Inside a robot wrist, a small shaft takes the last axis's drive from a toothed belt to a mitre gear.

Distances run outward along the shaft from the point where the two gear axes cross:

- mitre gear, bore 8 mm with a 3 mm keyway, and an M4 set screw onto the key at 23.5: front at 11, back at 28
- ball bearings 8 x 16 x 5 (inner ring 10.6 mm outside): 31 to 36 and 52 to 57
- lip seal for an 8 mm shaft: 47 to 51
- belt pulley, bore 8 mm with a 3 mm keyway, and an M4 set screw onto the key at 64.35: 57 to 70.7

The shaft goes in from the gear's side through both bearings, and gear and pulley follow. It must then be held endwise both ways. Nothing may stand out in front of the gear, and a cover leaves a few millimetres beyond the pulley.

The belt brings 0.32 N m, 0.95 at its peak, at up to 5,000 rpm with constant reversals. Grease on the gear's side, dry at the belt. Make 150 a year.

Every bore is 8 mm, so the shaft is turned to 7.99 mm and slips through bearings, gear and pulley. It runs from 13 to 71 mm, behind the gear's front and just past the pulley.

One collar fills the gap from 28 to 31 mm. The gear's back rests on one side of it and the inner bearing on the other. With the pulley against the outer bearing and its set screw tight on the key, the shaft is held both ways without rings or grooves. The collar is 10.5 mm across, so it touches only the bearing's inner ring.

Two round-ended keyways, 3 mm wide, 10 mm long and 1.8 mm deep, lie under gear and pulley. Both are on the same side, so they are milled in one holding.

Taking only the 6.2 mm left under a keyway, 0.95 N m gives about 20 MPa in torsion. Bending gives more. At a mean radius of 13 mm the gear's teeth bear about 75 N, 20 mm from the middle of the inner bearing: 1.5 N m, or about 64 MPa on the same 6.2 mm. The belt's pull, about 125 N at 10 mm from the outer bearing's middle, bends the other end less. Bending and torsion together come to about 73 MPa. Even doubled for the keyway's corners, heat-treated 42CrMo4 bar takes that under constant reversals.

The part in FreeCAD (millimetres):

```python
"""Cross shaft."""

import FreeCAD as App
import Part
from FreeCAD import Vector

LEAD = 0.5  # lead-in chamfer
KEYS = {3: (3, 1.8, 1.4), 4: (4, 2.5, 1.8), 6: (6, 3.5, 2.8), 8: (7, 4, 3.3)}  # DIN 6885, by width: height, depth in the shaft, depth in the hub


def keyway(middle, width, length):
    """For a round-ended key in a shaft that lies along z."""
    depth = KEYS[width][1]
    r = width / 2
    straight = length / 2 - r
    floor = middle - Vector(depth, 0, 0)
    a = floor + Vector(0, -r, -straight)
    b = floor + Vector(0, r, -straight)
    c = floor + Vector(0, r, straight)
    d = floor + Vector(0, -r, straight)
    edges = [
        Part.Arc(a, floor - Vector(0, 0, length / 2), b).toShape(),
        Part.LineSegment(b, c).toShape(),
        Part.Arc(c, floor + Vector(0, 0, length / 2), d).toShape(),
        Part.LineSegment(d, a).toShape(),
    ]
    return Part.Face(Part.Wire(edges)).extrude(Vector(depth, 0, 0))


MITRE_BACK = 28
SMALL_SHAFT, SMALL_KEY, SMALL_KEY_L = 8, 3, 10  # every hub is keyed, and its set screw bears on the key
PULLEY_Y = 57
TRUNNION_Y = -31


def turn(diameter, z0, z1):
    """A turned piece about z, with square edges chamfered."""
    piece = Part.makeCylinder(diameter / 2, z1 - z0, Vector(0, 0, z0))
    rims = [e for e in piece.Edges if isinstance(e.Curve, Part.Circle)]
    return piece.makeChamfer(LEAD, rims)


shaft = turn(7.99, 13, 71)
collar = turn(10.5, MITRE_BACK, -TRUNNION_Y)
part = shaft.fuse(collar).removeSplitter()

gear_keyway = keyway(Vector(SMALL_SHAFT / 2, 0, MITRE_BACK - 7), SMALL_KEY, SMALL_KEY_L)
pulley_keyway = keyway(Vector(SMALL_SHAFT / 2, 0, PULLEY_Y + 7), SMALL_KEY, SMALL_KEY_L)

result = part.cut(gear_keyway).cut(pulley_keyway)
Part.show(result)
```
